A ball caster is too short to reach the circuit board that it supports. This part fills the gap. Measure down from the board's underside and sideways from the caster's centre.

- The caster's flat top is 6.0 mm down. Its outline is a 16.2 mm circle with two ears of 2.4 mm radius, centred 8.25 mm left and right.
- A round spigot stands 0.8 mm above that top, 10.8 mm across at its foot. It should centre this part.
- Two 2 mm screws pass from the board through this part into the caster, at the ear centres.
- Sensors stand 10.9 mm to the left and right, and solder joints 8.2 mm behind. Touch neither.
- It is squeezed with 19 N at worst, plus the screws' pull.
- It is used indoors, in view from the side, and 20,000 are needed yearly.

Nothing moves here and the load is small. Over roughly 120 mm² of section, 19 N is less than 0.2 MPa. Moulded ABS is cheap and holds its height well enough.

The spacer repeats the caster's outline, so the stack looks like one piece and the screws' pull goes straight down through the ears. The ears end 10.65 mm from the centre, just clear of the sensors.

An 11 mm bore fits over the 10.8 mm spigot. It also leaves a wall of about 2.6 mm where a solid block would shrink unevenly.

The outside, the bore and the screw holes all have 0.5° of draft. Outside and bore narrow upward, and so do the screw holes, from 2.4 to 2.3 mm. The core can therefore form every opening from below, and the wide end of the bore meets the spigot.

The part in build123d (millimetres):

```python
"""Caster spacer. It stands on the caster's flat top at z = 0, and the board's underside lies at z = 6."""

from math import radians, tan
from build123d import *

DRAFT = 0.5
UP = (Align.CENTER, Align.CENTER, Align.MIN)
TYRE_D = 33
MOTOR_H = 10
AXLE_Z = TYRE_D / 2
M2_CLEAR = 2.3
BOARD_Z = AXLE_Z + MOTOR_H / 2
BALL_D = 12
CASTER_D = 16.2
CASTER_EAR_R = 2.4
CASTER_BLEND_R = 1.5
CASTER_HOLES = 16.5
CUP_TOP = 8.5
CAP_T = 1
SPACER_BORE = 11
BALL_Z = BALL_D / 2
SPACER_H = BOARD_Z - BALL_Z - CUP_TOP - CAP_T


def lean(height):
    """How far a drafted wall leans over that height."""
    return height * tan(radians(DRAFT))


def caster_outline():
    with BuildSketch() as outline:
        Circle(CASTER_D / 2)
        with GridLocations(CASTER_HOLES, 0, 2, 1):
            Circle(CASTER_EAR_R)
        fillet([v for v in outline.vertices() if abs(v.Y) > 0.1], CASTER_BLEND_R)
    return outline.sketch


def spacer_outside():
    with BuildPart() as spacer:
        extrude(caster_outline(), SPACER_H, taper=DRAFT)
    return spacer.part


with BuildPart() as spacer:
    add(spacer_outside())
    Cone(SPACER_BORE / 2, SPACER_BORE / 2 - lean(SPACER_H), SPACER_H, align=UP, mode=Mode.SUBTRACT)
    with GridLocations(CASTER_HOLES, 0, 2, 1):
        Cone(M2_CLEAR / 2 + lean(SPACER_H), M2_CLEAR / 2, SPACER_H, align=UP, mode=Mode.SUBTRACT)

result = spacer.part
```
